- Takes current from a slide-in battery to a circuit board: 6 A for minutes, 15 A for seconds.
- Datum: the board's underside, z 0. The board is 1 thick, with a plated slot 3.6 x 1.0 overall, long way along the battery's travel; the contact is soldered there.
- A plastic floor from z -2.5 to -3.5 guides it through a slot 4.7 x 1.2.
- The battery's clip takes a 0.8 blade, edge on. Its four fingers press with 1.4 N each, between z -7.2 and -11.6. The clip is 4.7 deep along the travel.
- The battery's own slot is open down to z -12.5.
- Many battery changes; the resistance must stay low.
- 400,000 a year.

A flat blade can be blanked from strip in one stroke, with no bends, which suits 400,000 a year. Brass C260 conducts well and is stiff enough; gold over nickel keeps the contact resistance low through many changes.

The blade is 0.76 mm thick and 4.2 mm wide. It ends at z -12, just past the clip's lower edge and 0.5 mm short of the slot's bottom. The pin through the board is 2.4 mm wide and stands 0.8 mm out for the solder. Shoulders beside it stop the blade at the board's underside.

At 15 A the pin carries 15 / (2.4 x 0.76) = 8 A/mm², for seconds only. With a friction of 0.3, the clip drags with 4 x 1.4 x 0.3 = 1.7 N, 9.4 mm below the board. That bends the pin by 22 MPa, and by more while the fingers spread at entry. The floor's slot catches the blade if a knock bends it by 0.25 mm. Corners are rounded to 0.4 mm, and tumbling takes the burr off the edge that enters the clip.

CAD program (CadQuery, mm):

```python
"""Battery contact. A stiff blade on a flat pin, edge on to the battery. The origin is the shoulder that stops on the main board's underside."""

import cadquery as cq

MAIN_T = 1
CONTACT_W = 4.2
CONTACT_L = 12
CONTACT_T = 0.76
CONTACT_CORNER = 0.4
CONTACT_PIN = 2.4
CONTACT_HALF = [(CONTACT_W / 2, -CONTACT_L), (CONTACT_W / 2, 0), (CONTACT_PIN / 2, 0), (CONTACT_PIN / 2, MAIN_T + 0.8)]
CONTACT_OUTLINE = CONTACT_HALF + [(-y, z) for y, z in CONTACT_HALF[::-1]]

contact = (
    cq.Workplane("YZ")
    .workplane(offset=-CONTACT_T / 2)
    .polyline(CONTACT_OUTLINE)
    .close()
    .extrude(CONTACT_T)
    .edges("|X")
    .fillet(CONTACT_CORNER)
)

result = contact
```
